Design the fin that fills most of a processor cooler's stack: 56 per cooler, 1,120,000 a year. Each gives about 6 W to air flowing along y at 0 to 40 °C inlet. Datum: centre of the fin.

- Heat pipes: twenty upright 6 mm legs at (±36, ±9.82), (±42, ±16.04), (±34, ±21.33), (±42, ±27.10) and (±34, ±34.29). Fins go on from above.
- Stack: 1.8 mm pitch, closed along both x sides so that little air escapes.
- Screws: two upright stems at (±42, 0), already in place, with 6.4 mm heads that the fin must pass.
- Fan frames: they seat at y = ±45.7 and slip over the sides with 120.3 mm between their walls.
- Frame hooks: four, each lying between 35.2 and 38 mm from the x axis, reaching 0.55 mm inside x = ±60 and pulling outwards at 38 mm with up to 7 N per fin.

At over a million a year, the fin must come finished from a press tool and need no solder. I use 0.4 mm aluminium 1050-H14, which is soft enough to draw collars.

Each leg gets a collar with a 5.9 mm bore, 0.1 mm tight on the pipe. It stands 1.4 mm above the sheet, so the next fin pressed home on it lands at 1.8 mm pitch without a spacer. The wall is 0.2 mm. The metal between a 4.2 mm pierced hole and the collar's 6.3 mm outside is 6.9 mm³, just what that wall needs.

Both side edges fold down 1.8 mm overall and end at the next fin's bend, which closes the stack. The fin is 120 mm wide, to slide inside the frames.

Four side notches, 2.5 mm deep and from 33.8 to 38 mm off the middle, take the hooks. Two 7.6 mm holes pass the screw heads. The edges that face the fans are toothed, 1.6 mm deep at 3.2 mm pitch.

The part in CadQuery (millimetres):

```python
"""Upper fin."""

import cadquery as cq
from math import cos, radians, sin

PIPE_D = 6
PIPE_FIRST, PIPE_PITCH = 6.6, 6.2
PIPE_BEND = 18
PIPES = {  # from the middle outward: leg x, bend radius, tilt of the bends, side of the necked end
    "A": (36, 18, 9.5, 1),
    "B": (42, 22, 8, -1), "C": (34, 18, 7, 1), "D": (42, 22, 4.8, -1), "E": (34, 18, 8.6, 1)}
FIN_T = 0.4
FIN_PITCH = 1.8
FIN_Y = 91.4
UPPER_X = 120
FOLD_R, FOLD_H = 0.4, FIN_PITCH  # the folded edge ends just over the next fin's bend
COLLAR_BORE = PIPE_D - 0.1  # pressed on the pipes
COLLAR_H = FIN_PITCH - FIN_T  # each fin is pressed home on the collars of the one below
COLLAR_WALL = FIN_T / 2
TOOTH_PITCH = 3.2
TOOTH_DEPTH = 1.6
UPPER_TEETH = 32
NOTCH_FROM, NOTCH_TO, NOTCH_DEPTH = 33.8, 38, 2.5  # for the frames' hooks
STEM_HOLE = 7.6
MIDDLE_X = 42
MIDDLES = [(-MIDDLE_X, 0), (MIDDLE_X, 0)]


def run_y(name):
    """Distance of a pipe's groove from the middle of the base."""
    return PIPE_FIRST + list(PIPES).index(name) * PIPE_PITCH


def leg_y(name):
    _, bend, tilt, _ = PIPES[name]
    return run_y(name) + bend * sin(radians(tilt)) + PIPE_BEND * (1 - cos(radians(tilt)))


LEGS = [(i * PIPES[name][0], j * leg_y(name)) for name in PIPES for i in (-1, 1) for j in (-1, 1)]


def from_quarter(points):
    """A whole outline from its +x, +y quarter, which runs from the x axis to the y axis."""
    half = points + [(-x, y) for x, y in reversed(points)]
    return list(dict.fromkeys(half + [(-x, -y) for x, y in half]))


def channel(width, length, height, thickness, radius):
    """A sheet with both edges bent down, standing on them."""
    inside = (
        cq.Workplane("XY")
        .box(width - 2 * thickness, length, height - thickness, centered=(True, True, False))
        .edges("|Y and >Z").fillet(radius)
    )
    return (
        cq.Workplane("XY")
        .box(width, length, height, centered=(True, True, False))
        .edges("|Y and >Z").fillet(radius + thickness)
        .cut(inside)
    )


def toothed_edge(x, teeth):
    """Half of the edge that faces a fan, from its corner to the middle."""
    return [(x, FIN_Y / 2)] + [(i * TOOTH_PITCH / 2, FIN_Y / 2 - i % 2 * TOOTH_DEPTH) for i in range(teeth, -1, -1)]


def upper_outline(x):
    """Notched for the hooks; x reaches to the folded edges."""
    floor = UPPER_X / 2 - NOTCH_DEPTH
    return from_quarter([(x, NOTCH_FROM), (floor, NOTCH_FROM), (floor, NOTCH_TO), (x, NOTCH_TO)] + toothed_edge(x, UPPER_TEETH))


def fin(outline, width):
    """Its edges, folded down, shut the stack's sides; a flanged collar grips each leg."""
    blank = cq.Workplane("XY").polyline(outline(width / 2 + 1)).close().extrude(FOLD_H, both=True)
    collars = (
        cq.Workplane("XY")
        .pushPoints(LEGS)
        .circle(COLLAR_BORE / 2 + COLLAR_WALL)
        .extrude(FIN_T + COLLAR_H)
    )
    return (
        channel(width, FIN_Y, FOLD_H, FIN_T, FOLD_R)
        .translate((0, 0, FIN_T - FOLD_H))
        .intersect(blank)
        .union(collars)
        .copyWorkplane(cq.Workplane("XY", origin=(0, 0, FIN_T + COLLAR_H)))
        .pushPoints(LEGS)
        .hole(COLLAR_BORE)
    )


result = (
    fin(upper_outline, UPPER_X)
    .copyWorkplane(cq.Workplane("XY", origin=(0, 0, FIN_T)))
    .pushPoints(MIDDLES)
    .hole(STEM_HOLE)
)
```
